Please design the pivot pin on which a levelling link of a palletizing robot swings. Each robot has two of this length, which makes 600 a year.

The pin sits in a cast boss 50 mm wide with a 30 mm bore. Count from the boss's outer face, which is spot-faced to 66 mm. On the pin's free side follow a loose spacer from 50 to 61 mm, two tapered roller bearings of 30 mm bore at 61 to 78 and 84 to 101 mm, with a shim between them, and an M30 x 1.5 locknut 10.7 mm high. A closed cap leaves room up to 114 mm.

The link pulls across the pin at 81 mm. In the worst crash onto a stop it pushes with 40 kN. The pin must not turn in its boss. It goes in on a bench press; the bearings slide on later by hand.

The crash load acts 31 mm outside the boss: 40 kN x 31 mm on a 30 mm pin gives about 470 MPa. Plain carbon steel such as C45 would yield there, so the pin is turned from quenched and tempered 42CrMo4 and blackened.

A head 56 mm across and 6 mm thick bears on the spot face. When the nut is tightened, boss, spacer and inner bearing rings are clamped between nut and head.

The first 49 mm are 30.04 mm thick and press into the boss. From 49 to 99 mm the pin is toleranced 30 f6, which is 29.967 to 29.980 mm, and drawn 29.974 mm. The bearings' bores run from 29.988 to 30.000 mm. On a pin of 30.00 mm they would be up to 0.012 mm too tight; on this one every bearing slides on by hand, with at least 0.008 mm of play, and so does the loose spacer. The step in diameter comes 1 mm inside the boss, so the press fit never reaches the spacer.

A relief of 27.6 mm from 99 to 102 mm starts under the last bearing ring. The nut therefore seats on the ring, not on a thread run-out. The thread ends at 113 mm, 1 mm short of the cap. It is drawn at its nominal 30 mm; cut to 6g it measures 29.968 mm at most, so the bearings pass over it too.

The part in FreeCAD (millimetres):

```python
"""Link pin."""

import math
import FreeCAD as App
import Part
from FreeCAD import Vector

LEAD_IN = 0.5
PRESS = 0.04
HOST_WIDTH = 50
SEAT_D = 29.974  # 30 f6, 29.967 to 29.980: the bearings' bores may be as small as 29.988
LINK_PIN = (-6, [(56, 0), (30 + PRESS, HOST_WIDTH - 1), (SEAT_D, 99), (27.6, 102), (30, 113)])


def stepped(start, steps, lead=LEAD_IN):
    """The (radius, z) line of the steps (diameter, end), with a lead-in on every edge that stands out by more than twice the lead-in."""
    points = []
    for k, (d, end) in enumerate(steps):
        r = d / 2
        for z, along, other in ((start, 1, k - 1), (end, -1, k + 1)):
            drop = r - steps[other][0] / 2 if 0 <= other < len(steps) else math.inf
            points += [(r - lead, z), (r, z + along * lead)][::along] if drop > 2 * lead else [(r, z)]
        start = end
    return points


def turned(start, outside):
    """Half section of a round piece about Z."""
    line = [(0, start)] + stepped(start, outside) + [(0, outside[-1][1])]
    points = [Vector(r, 0, z) for r, z in line]
    return Part.Face(Part.makePolygon(points + points[:1]))


result = turned(*LINK_PIN).revolve(Vector(0, 0, 0), Vector(0, 0, 1), 360)
Part.show(result)
```
